The idle wheel of a small robot runs on a fixed 3 mm steel pin and needs a bearing at each end of its hub, 200 a year in all.

From the wheel's mid-plane, the printed hub's faces are at 9 mm on each side. Its bore is 6 mm and goes right through, inside a boss 11 mm across. A loose ring on the pin, 7 mm across, has its face at 10.4 mm; keep 0.4 mm free in front of it. The bearing also has to take the side push against that ring, about 1.2 N.

Each one carries 13 N at worst, at about 70 rpm. Nobody will oil it, and there is carpet dust.

A ball bearing would be wasted here. At 13 N on a 3 mm pin and 6.4 mm of bore, the pressure is only 0.7 MPa, and acetal runs dry on steel. I turn it from bar in one piece.

The shank is knurled, 6.08 mm across and 6 mm long, and holds by 0.08 mm of interference in the hub's 6 mm bore. A 1 mm flange stops it at the hub's face and takes the side push; that leaves the 0.4 mm to the ring. At 8 mm across, the flange covers the 7 mm ring and stays on the boss.

The bore is 3.1 mm, so it still turns freely if the press fit closes it slightly. Chamfers of 0.3 mm lead the shank into the hub and the pin into the bore.

The model, in CadQuery:

```python
"""Bush. The flange stands on z = 0 and the knurled shank points down"""

import cadquery as cq

LEAD_IN = 0.3  # at bores and shaft ends
BUSH_D = 6.08
BUSH_L = 6
BUSH_BORE = 3.1
BUSH_FLANGE_D, BUSH_FLANGE_T = 8, 1

flange = cq.Workplane("XY").circle(BUSH_FLANGE_D / 2).extrude(BUSH_FLANGE_T)
shank = cq.Workplane("XY").circle(BUSH_D / 2).extrude(-BUSH_L).faces("<Z").edges().chamfer(LEAD_IN)

result = (
    flange.union(shank)
    .cut(cq.Workplane("XY", origin=(0, 0, -BUSH_L)).circle(BUSH_BORE / 2).extrude(BUSH_L + BUSH_FLANGE_T))
    .edges("%CIRCLE")
    .edges(cq.selectors.RadiusNthSelector(0))
    .chamfer(LEAD_IN)
)
```
